- Joins a sliding bar to the two fork plates that hold a track's idler wheel.
- Datum: the bar's axis, at the middle of this part's thickness.
- Behind: a hollow 40 x 40 mm steel bar, welded on. Its inside must be able to breathe.
- Left and right: fork plates, 5 mm thick, with inner faces 50 mm apart. Each has two 9 mm holes for M8 screws, 24 mm above and below the axis. The plates must unbolt for changing bearings.
- Below: the frame's edge runs 37 mm under the axis and must not be touched.
- Ahead: the idler wheel, 210 mm across and 15 mm thick, turns between the fork plates. Its rim comes within 12 mm of the datum and must not be touched.
- Load: 3.6 kN rearward and 2.0 kN downward at the idler's axle, 117 mm ahead.
- Open to mud.
- 600 a year; two per vehicle.

The screws enter from the sides, so the plate's edge has to be thick enough to tap. S355 plate of 20 mm leaves 6 mm of steel on each side of an M8 thread, and 2 mm of air to the idler wheel. The outline is laser-cut to 52 x 68 mm, and the two sides are then milled to 50 mm: the width sets the fork plates' distance, and the height leaves 3 mm above the frame's edge. A laser-cut edge can lean 0.3 mm over the plate's 20 mm, which would put a fork plate 1.8 mm out at the axle, and the wheel's bearings have only 0.4 mm of float each way.

Each side has two threads, 17 mm deep. The drill points end 8 mm apart at the middle, so opposite holes don't meet. If the screws took the whole moment, each would carry about 3.4 kN, or 92 MPa over an M8's 36.6 mm².

A 20 mm hole in the middle vents the bar. It stays 10 mm clear of the threads. The holes are drilled in a jig, because they set the wheel's line.

The model, in build123d:

```python
"""Slide head."""

from functools import cache
from build123d import *

IDLER_AT = (-593, 348)
FRAME_W = 48
HUB_PLATE_T = 6
WINDOW_R = 4
FORK_T = 5
HEAD_T = 20
FORK_BOLTS = [(-476, 372), (-476, 324)]
SLIDE_Z = IDLER_AT[1]
X = Vector(1, 0, 0)
Z = Vector(0, 0, 1)


def oblong(length, width, x=0, y=0):
    """The corners of a rectangle about (x, y)."""
    return [(x + a * length / 2, y + b * width / 2) for a, b in ((-1, -1), (1, -1), (1, 1), (-1, 1))]


def outline(points, radius=0, holes=None, windows=(), window_radius=WINDOW_R):
    """A plate's outline with rounded corners, its windows, and its holes as {diameter: points}."""
    with BuildSketch() as plate:
        Polygon(*points, align=None)
        if radius:
            fillet(plate.vertices(), radius)
        for window in windows:
            with BuildSketch(mode=Mode.SUBTRACT) as cut:
                Polygon(*window, align=None)
                fillet(cut.vertices(), window_radius)
        for diameter, centres in (holes or {}).items():
            with Locations(*centres):
                Circle(diameter / 2, mode=Mode.SUBTRACT)
    return plate.sketch


def at(origin, z=Z, x=None):
    """A place whose z axis points along z."""
    return Location(Plane(origin, x_dir=x, z_dir=z))


@cache
def make_slide_head():
    """Carries the fork plates on its edges; the middle hole vents the bar.
    Drawn lying flat: x runs across, y up, and z ahead along the bar's axis."""
    with BuildPart() as head:
        extrude(outline(oblong(2 * (PLATE_OUT - FORK_T), 68), 0, {20: [(0, 0)]}), HEAD_T / 2, both=True)
        with Locations(*[at((s * (PLATE_OUT - FORK_T), z - SLIDE_Z, 0), X * s) for s in (-1, 1) for _, z in FORK_BOLTS]):
            Hole(4, 17)
            Hole(3.4, 21)
    return head.part


PLATE_OUT = FRAME_W / 2 + HUB_PLATE_T

result = make_slide_head()
```
